- Lies on a robot's thin sheet hood, clamps it to the frame, and bears a camera mast and a lidar.
- Datum: the middle of the hood's ridge. F and R are distances down the front slope (7.9°) and rear slope (13°); x is sideways, positive to the robot's left. The ridge's outside radius is 3.8 mm.
- Frame threads, M5: x = ±58 at F253, ±70 at F127, ±76 at R168 and R343.
- Mast: M6 at x = ±54, R24 and R104; a 40 mm lead opening at R56.
- Lidar foot: three M5 on a 44 mm circle round F331, one of them rearmost. An M5 stud's end comes down at F280.
- Lidar lead: 12 mm grommet, x = 21, F253.
- Stop button: 22 mm, R174.
- Openings in the hood below: 60 mm at the lidar's foot, whose screws come from below; 40 mm at the stop button and at the mast's lead; 18 mm at the lidar's lead.
- The hood's flat is ±73 wide at F397, ±104 at the ridge and ±220 at its rear end, R410.
- A hand on the cameras puts 36 N m on the mast's foot.
- Rain; 200 a year.

The hood alone is thin for a mast, so this plate spreads the load and the frame screws clamp both together. The mast's bolts are 80 mm apart along the robot, so 36 N m pulls one pair with 450 N. A 3.04 mm sheet of 5052-H32 takes that to the frame screws nearby.

It is laser cut with one bend on the ridge. The inside radius is 3.8 mm, the hood's outside radius, so the plate lies flat on both slopes. It is 142 mm wide at the front, widens to 202 at the ridge and stays parallel behind, always inside the hood's flat.

The frame holes are 6 mm for M5 and the mast's 8 mm for M6, because the threads below sit in welded parts. The stud's end gets an 8 mm hole, so it can't lift the lidar's foot. The plate is powder coated.

CAD program (CadQuery, mm):

```python
"""Deck plate, drawn where it lies on the robot.

The brief's datum, the middle of the hood's ridge, is at (0, 66, 725). +x is the robot's left, -y is forward, z is up."""

from math import atan2, cos, degrees, radians, sin, tan
import cadquery as cq

SKIN = 1.9
PLATE = 3.04
CLEAR = {5: 5.5}  # clearance holes
SIDES = (1, -1)

NOSE_TOP = cq.Vector(73, -327, 671)
RIDGE = cq.Vector(104, 66, 725.144)
TAIL_TOP = cq.Vector(220, 466, 633)
FRONT_SLOPE = atan2(RIDGE.z - NOSE_TOP.z, RIDGE.y - NOSE_TOP.y)
REAR_SLOPE = atan2(RIDGE.z - TAIL_TOP.z, TAIL_TOP.y - RIDGE.y)
FRONT_DECK = cq.Plane((0, RIDGE.y, RIDGE.z), (1, 0, 0), (0, -sin(FRONT_SLOPE), cos(FRONT_SLOPE)))
REAR_DECK = cq.Plane((0, RIDGE.y, RIDGE.z), (1, 0, 0), (0, sin(REAR_SLOPE), cos(REAR_SLOPE)))


def on_front(x, y):
    """The place on the front deck, measured from the ridge, of a point at x and y."""
    return x, (y - RIDGE.y) / cos(FRONT_SLOPE)


def on_rear(x, y):
    """The place on the rear deck, measured from the ridge, of a point at x and y."""
    return x, (y - RIDGE.y) / cos(REAR_SLOPE)


MAST_FOOT = on_rear(0, 128)
MAST_BOLTS = [(i * 54, MAST_FOOT[1] + j * 40) for i in SIDES for j in SIDES]
MAST_LEAD = (0, MAST_FOOT[1] - 8)
LEAD_HOLE = 40
FRONT_SCREWS = [on_front(side * x, y) for x, y in ((58, -185), (70, -60)) for side in SIDES]
REAR_SCREWS = [on_rear(side * 76, y) for y in (230, 400) for side in SIDES]
LIDAR_Y = -262
CAGE_R = 51
LIDAR_FOOT = on_front(0, LIDAR_Y)
PEDESTAL_SCREWS = [(22 * cos(radians(a)), LIDAR_FOOT[1] + 22 * sin(radians(a))) for a in (90, 210, 330)]
GROMMET_D = 12
LIDAR_LEAD_WAY, LIDAR_LEAD_R = 75, 80  # the lead's hole from the lidar's middle: degrees from +x, and distance
LIDAR_LEAD = on_front(LIDAR_LEAD_R * cos(radians(LIDAR_LEAD_WAY)), LIDAR_Y + LIDAR_LEAD_R * sin(radians(LIDAR_LEAD_WAY)))
STOP_HOLE = 22.3  # IEC 60947-5-1 push button
DECK_STOP = on_rear(0, 236)


def make_deck_plate():
    radius = SKIN * 2  # inside the bend
    bend = FRONT_SLOPE + REAR_SLOPE
    back = radius * tan(bend / 2)  # the flats end this far from the ridge
    ridge = PLATE * tan(bend / 2)  # where the outer faces would meet
    nose = (NOSE_TOP.y + 2 - RIDGE.y + PLATE * sin(FRONT_SLOPE)) / cos(FRONT_SLOPE)
    tail = (TAIL_TOP.y - 6 - RIDGE.y - PLATE * sin(REAR_SLOPE)) / cos(REAR_SLOPE)
    nose_x, ridge_x = NOSE_TOP.x - 2, RIDGE.x - 3
    bend_x = nose_x + (ridge_x - nose_x) * (-back - nose) / (ridge - nose)

    front_top = cq.Workplane(FRONT_DECK).workplane(offset=PLATE)
    rear_top = cq.Workplane(REAR_DECK).workplane(offset=PLATE)

    front = (
        front_top
        .polyline([(-nose_x, nose), (nose_x, nose), (bend_x, -back), (-bend_x, -back)]).close()
        .extrude(-PLATE)
        .pushPoints(FRONT_SCREWS).hole(CLEAR[5] + 0.5)
        .pushPoints(PEDESTAL_SCREWS).hole(CLEAR[5])
        .pushPoints([LIDAR_LEAD]).hole(GROMMET_D)
        .pushPoints([on_front(0, LIDAR_Y + CAGE_R)]).hole(8)  # room for the M5 stud's end
    )
    rear = (
        rear_top
        .moveTo(0, (back + tail) / 2).rect(2 * ridge_x, tail - back)
        .extrude(-PLATE)
        .pushPoints(REAR_SCREWS).hole(CLEAR[5] + 0.5)
        .pushPoints(MAST_BOLTS).hole(8)
        .pushPoints([MAST_LEAD]).hole(LEAD_HOLE)
        .pushPoints([DECK_STOP]).hole(STOP_HOLE)
    )
    fold = (
        front_top
        .transformed(rotate=(90, 0, 0), offset=(0, -back, 0))
        .moveTo(0, -PLATE / 2).rect(2 * bend_x, PLATE)
        .revolve(degrees(bend), (0, -radius - PLATE, 0), (-1, -radius - PLATE, 0))
    )
    return front.union(fold).union(rear)


result = make_deck_plate()
```
